A vacuum cup hangs from its gripper by this piece, which also carries the air; the gripper's G1/4 spigot (ISO 228-1) is 8 mm long, its washer is 16 mm outside and seats 13.5 mm above the datum, and its hose has a 4 mm bore. The datum is the top of a steel ring, 10.1 x 16 x 1 mm, lying on an aluminium plate 4.76 mm thick with a central M10 x 1 thread, countersunk about 0.5 mm at each mouth; soft rubber lies level with the datum outside 16.3 mm diameter and must not be pressed. It is tightened with 8 N m by a 17 mm spanner, which clamps with 4,100 N, and then bears 140 N of pull and 108 N sideways, 10.5 mm below the datum, in oily air at up to 200 °C. The shop makes 3,000 a year and has round bar only.

Brass C360 cuts fast, and nickel plating protects it in hot, oily air. It is turned from round bar and the 17 mm flats are milled. The collar and neck, at 16.7 mm, lie inside the flats, so the cutter clears them.

The stem, 6 mm long, passes through ring and plate. Its 1.5 mm relief takes up the ring's thickness and the countersink, so no plate thread is lost. The relief is 8.6 mm outside round a 6 mm bore: 4,100 / 29.8 mm² = 138 MPa. The bore still has twice the hose's area.

The neck's flat ends at 16.3 mm, so it bears on the ring and spares the rubber. At the other end the sealing face runs from 13.4 to 16.3 mm and covers the washer.

The port has 8 mm of thread in a core hole 10.5 mm deep. The 2.5 mm left over is under two pitches, too little for an ordinary tap's lead, so a boring-bar tool cuts the thread.

CAD program (FreeCAD, mm):

```python
"""Fitting. Its z counts up from the end of the stem, so the brief's datum, the top of the ring, is at z = 6.

height, back_z and fitting_z alone count from the cup's lip, 14.5 below that datum.
"""

import math
import FreeCAD as App
import Part
from FreeCAD import Vector

height = 28
back_z = 14.5
stem_d = 10  # M10 x 1 to ISO 965, 6g as plated
stem_length = 6
stem_chamfer = 0.6
relief_d = 8.6
relief_w = 1.5
fitting_z = back_z - stem_length
fitting_length = height - fitting_z
collar_d = 16.7
collar_h = 2.2
hex_af = 17  # across flats, for a 17 mm spanner
hex_h = 8.8
hex_corner_d = 19.3
hex_chamfer_angle = 30
hex_top = fitting_length - collar_h
hex_bottom = hex_top - hex_h
hex_chamfer = (hex_corner_d - collar_d) / 2 * math.tan(math.radians(hex_chamfer_angle))
edge_break = 0.2
bore_d = 6
port_d = 13.157  # G1/4 female to ISO 228-1; the thread is cut, and drawn plain
port_depth = 8
port_sink_d = 13.4
port_drill_d = 11.8  # core of the G1/4 thread
port_drill_depth = 10.5
drill_angle = 118

# Stem with its thread relief, neck, hexagon blank and collar
profile = [(0, 0), (stem_d / 2 - stem_chamfer, 0), (stem_d / 2, stem_chamfer),
           (stem_d / 2, stem_length - relief_w), (relief_d / 2, stem_length - relief_w), (relief_d / 2, stem_length),
           (collar_d / 2 - edge_break, stem_length), (collar_d / 2, stem_length + edge_break),
           (collar_d / 2, hex_bottom), (hex_corner_d / 2, hex_bottom + hex_chamfer),
           (hex_corner_d / 2, hex_top - hex_chamfer), (collar_d / 2, hex_top),
           (collar_d / 2, fitting_length - edge_break), (collar_d / 2 - edge_break, fitting_length),
           (0, fitting_length), (0, 0)]
section = Part.Face(Part.makePolygon([Vector(0, r, z) for r, z in profile]))
fitting = section.revolve(Vector(0, 0, 0), Vector(0, 0, 1), 360)

# Spanner flats
hex_r = hex_af / 2 / math.cos(math.radians(30))
corners = [Vector(hex_r * math.cos(math.radians(60 * i)), hex_r * math.sin(math.radians(60 * i)), 0)
           for i in range(6)]
hexagon = Part.Face(Part.makePolygon(corners + [corners[0]]))
fitting = fitting.common(hexagon.extrude(Vector(0, 0, fitting_length)))

# Port: thread, core hole and the drill's point
port_sink = (port_sink_d - port_d) / 2
drill_z = fitting_length - port_drill_depth
point_h = (port_drill_d - bore_d) / 2 / math.tan(math.radians(drill_angle / 2))
fitting = fitting.cut(Part.makeCylinder(port_d / 2, port_depth, Vector(0, 0, fitting_length - port_depth)))
fitting = fitting.cut(Part.makeCone(port_d / 2, port_sink_d / 2, port_sink, Vector(0, 0, fitting_length - port_sink)))
fitting = fitting.cut(Part.makeCylinder(port_drill_d / 2, port_drill_depth, Vector(0, 0, drill_z)))
fitting = fitting.cut(Part.makeCone(bore_d / 2, port_drill_d / 2, point_h, Vector(0, 0, drill_z - point_h)))

# Air bore, broken at the stem's end
fitting = fitting.cut(Part.makeCylinder(bore_d / 2, fitting_length))
fitting = fitting.cut(Part.makeCone(bore_d / 2 + edge_break, bore_d / 2, edge_break))

result = fitting.removeSplitter()
Part.show(result)
```
